- Stops one battery from rattling under the steel lid of its case.
- The gap between battery and lid is 2.6 mm. The battery's height varies by 1 mm either way.
- The battery's top is 90 x 101 mm, and it weighs 1.8 kg. Adhesive on its underside already holds it against knocks.
- Eight of these push on one lid of 1.2 mm sheet, about 190 x 500 mm and screwed only at its edges. It must not bow.
- The lid is lowered from above with this part already on it.
- 16,000 a year, indoors, 0 to 40 °C.

Light pressure is enough here, because the adhesive below does the holding. Soft sponge, 4 mm thick, is squeezed to 2.6 mm, or 35%. With the tallest battery this becomes 60%, and with the lowest 10%, so it always touches. The tall case is harder than sponge likes for years, but a thinner pad would lose contact with the low one sooner.

At about 25 kPa, a 20 x 15 mm pad pushes with 7.5 N. Eight make 60 N, which a lid screwed along its edges can bear. A sheet over the whole battery would push with some 230 N each.

It is cut from self-adhesive sponge on a steel-rule die, with 2 mm corners, and stuck to the lid.

The model, in CadQuery:

```python
"""Lid pad."""

import cadquery as cq

LID_PAD = (20, 15, 4)
CORNER_R = 2

result = (
    cq.Workplane("XY")
    .box(*LID_PAD, centered=(True, True, False))
    .edges("|Z")
    .fillet(CORNER_R)
)
```
